The last joint of a robot's wrist is driven through a hollow reducer, and this gear turns the reducer's input. Datum: the wrist centre, x along the joint's axis.

- The reducer's input is a thin steel sleeve, 47 mm outside and 44 inside. It offers a seat from x = 45 to 53, which ends at a 50 mm shoulder.
- Driving pinion: module 1, 21 teeth, 20° pressure angle, x = 44.5 to 53.5, its axis 38 mm away. Its teeth are thinned by 0.06 mm for play.
- The housing's bore round the gear is 60 mm.
- Peak torque 0.83 N m, reversing, at up to 2,140 rpm, in grease.
- Play between the teeth shows at the tool, so keep it near 0.1 mm.
- The sleeve can't be drilled or keyed.
- 300 a year.

At 38 mm centres the gear needs 76 − 21 = 55 teeth. It is 57 mm over the tips, so 1.5 mm of air remains in the housing. Its 8 mm width fills the seat up to the shoulder.

Between the 47 mm seat and the tooth roots only 2.8 mm of rim is left. That rules out screws, and the sleeve rules out a key, so the gear is shrunk on. The bore is ground 0.03 mm under size. On this thin sleeve that gives about 5 MPa, and 5 × 1,180 mm² × 0.12 × 23.5 mm is some 17 N m of grip against 0.83 N m. Heating the gear by 100 K opens it by about 0.05 mm, enough to slip it on.

The ring is turned and hobbed from 16MnCr5. The case is only 0.2 mm deep, to keep a tough core in the thin rim. Bore and flanks are ground after hardening, with 0.06 mm taken off this gear's teeth for play. With the pinion's 0.06 mm that makes 0.12 mm.

The model, in CadQuery:

```python
"""J6 input gear, drawn along z: z is the brief's x, measured from the wrist centre."""

from math import acos, cos, degrees, pi, radians, sin, tan
import cadquery as cq


def polar(r, angle):
    return r * cos(radians(angle)), r * sin(radians(angle))


edge = 0.3
BACKLASH = 0.06
module, teeth, z0, z1 = 1, 55, 45, 53
tip_d = module * (teeth + 2)
J6_INPUT_D = 47
bore = J6_INPUT_D - 0.03  # shrunk onto the unit's input shaft


def tooth_gaps():
    """The spaces between involute teeth of 20 degrees, with a tooth on +x."""
    pitch_r = module * teeth / 2
    base_r, root_r, out_r = pitch_r * cos(radians(20)), pitch_r - 1.25 * module, pitch_r + 1.1 * module
    involute = lambda r: tan(acos(base_r / r)) - acos(base_r / r)
    half = lambda r: degrees((pi * module / 2 + BACKLASH) / (2 * pitch_r) + involute(r) - involute(pitch_r))
    left, right = ([polar(r, s * half(r)) for r in (root_r, pitch_r, out_r)] for s in (1, -1))
    gap = (
        cq.Workplane("XY", origin=(0, 0, z0))
        .moveTo(*left[0])
        .threePointArc(left[1], left[2])
        .threePointArc((out_r, 0), right[2])
        .threePointArc(right[1], right[0])
        .close()
        .extrude(z1 - z0)
    )
    return cq.Workplane("XY").polarArray(0, 180 / teeth, 360, teeth).eachpoint(gap.val())


blank = (
    cq.Workplane("XY", origin=(0, 0, z0))
    .circle(tip_d / 2)
    .circle(bore / 2)
    .extrude(z1 - z0)
    .edges("%CIRCLE")
    .chamfer(edge)
)

result = blank.cut(tooth_gaps())
```
